A charger board in a small clock runs hot and has to stand clear of the wooden floor. Its stand is needed once. Coordinates from the board's centre.

- Board: 36.4 x 22.4 x 1.6 mm, with 2.5 mm holes at (16, ±8.6).
- Heat: 1.4 W for most of an hour, 1.7 W if the clock also writes. The hot chips are near the middle. Estimated temperature where a support touches near the edge: 69 °C, or 78 °C at 1.7 W.
- A large USB socket covers the top from the -x end to x -11.7, between y -5.6 and 7.6. A battery plug enters from +y at x 3.4 to 10.2. A socket strip takes plugs from above; its pins stick out 1.4 mm below along y -9.6, x -10 to 1.
- Floor: M2 screws can be anchored at (-14.5, 1) and (16, 8.6).
- Plugs are pushed and pulled by hand, so the board may not lift or turn.

At 69 °C PLA would soften, so the stand is printed in ABS, solid. ABS bears about 80 °C, which leaves little at 1.7 W; that case must be tested.

Heat also sets the shape. The board touches only supports near its corners, 5 mm above the floor. The frame below is 2.8 mm thick, with a 22 x 10 mm window under the chips for air.

Only one floor screw is free to hold the board, at (16, 8.6), and it runs through post and floor. The other hole takes a 2.2 x 6.5 mm tapping screw, which cuts its thread in a 1.7 mm hole down through its post. It goes 4.9 mm into the 5 mm post, needs no anchor in the floor, and stops the board turning. The far end has no hole, so a hook grips its edge at x -14, behind the USB socket and clear of the battery plug. It reaches 1.6 mm over the board with 0.2 mm of play. The board slides under it from the -y side, before its screws go in.

A plain peg in that hole would stop the board turning, but not lifting. Floor screw and hook both hold its +y side, and a peg has no head, so only the floor screw's grip would keep the socket strip down when a plug is pulled. Warm ABS creeps, and each 0.1 mm of slack under that screw's head would let the strip rise by almost 0.5 mm. The tapping screw can work slack too, but its head is almost in line with the strip, so its slack is not multiplied.

The second floor screw holds the frame itself. Its head sits in a counterbore, which keeps it 2 mm below the board.

CAD program (CadQuery, mm):

```python
"""Charger stand. The board slides under the hook from -y; one screw runs through its post to a nut under the floor, the other cuts its thread in its post. x and y start at the board's centre, z at the floor's top."""

import cadquery as cq

SHEET, PLY = 3, 4
PLAY = 0.2  # at the board's edge, under the hook and round the screw head
M2_HOLE = 2.2
TAP_HOLE = 1.7  # a 2.2 mm tapping screw cuts its thread here
SLOTTED = {2: (3.8, 1.4, 0.4), 2.5: (4.5, 1.8, 0.45)}  # ISO 1207: head, its height, pitch
PCB = 1.6
FLOOR_TOP = PLY + SHEET
CHARGER_AT, CHARGER_SIZE = (30.5, -67, 12), (36.4, 22.4)
CHARGER_HOLE, CHARGER_TAP = (16, 8.6), (16, -8.6)
STAND_SIZE, STAND_Y, STAND_WINDOW, STAND_WINDOW_Y = (35, 19.6, 2.8), 1.2, (22, 10), -1
STAND_POST, STAND_REST, STAND_SCREW, STAND_SEAT = 5, (-15, -8.6), (-14.5, 1), 1.6
HOOK_X, HOOK_LENGTH, HOOK_WALL, HOOK_REACH, HOOK_LEAD_IN = -14, 7, 1.8, 1.6, 0.4  # holds the board's +y edge down

height, edge = CHARGER_AT[2] - FLOOR_TOP, CHARGER_SIZE[1] / 2
ledge, nose, throat, lip = edge - 2 * HOOK_REACH, edge - HOOK_REACH, edge + PLAY, height + PCB + PLAY

window = (
    cq.Workplane(origin=(0, STAND_WINDOW_Y, 0))
    .rect(*STAND_WINDOW)
    .extrude(STAND_SIZE[2])
    .edges("|Z")
    .fillet(2)
)
posts = (
    cq.Workplane()
    .pushPoints([CHARGER_HOLE, CHARGER_TAP, STAND_REST])
    .circle(STAND_POST / 2)
    .extrude(height)
)
hook = (
    cq.Workplane("YZ", origin=(HOOK_X, 0, 0))
    .polyline([
        (ledge, 0), (throat + HOOK_WALL, 0), (throat + HOOK_WALL, lip + HOOK_WALL), (nose, lip + HOOK_WALL), (nose, lip + HOOK_LEAD_IN),
        (nose + HOOK_LEAD_IN, lip), (throat, lip), (throat, height), (ledge, height),
    ])
    .close()
    .extrude(HOOK_LENGTH / 2, both=True)
)
stand = (
    cq.Workplane(origin=(0, STAND_Y, 0))
    .rect(*STAND_SIZE[:2])
    .extrude(STAND_SIZE[2])
    .edges("|Z")
    .fillet(1)
    .cut(window)
    .union(posts)
    .union(hook)
)
stand = (
    stand.copyWorkplane(cq.Workplane(origin=(0, 0, height)))
    .pushPoints([CHARGER_HOLE])
    .hole(M2_HOLE)
    .pushPoints([CHARGER_TAP])
    .hole(TAP_HOLE)
)
stand = (
    stand.copyWorkplane(cq.Workplane(origin=(0, 0, STAND_SIZE[2])))
    .pushPoints([STAND_SCREW])
    .cboreHole(M2_HOLE, SLOTTED[2][0] + 2 * PLAY, STAND_SIZE[2] - STAND_SEAT)
)

result = stand
```
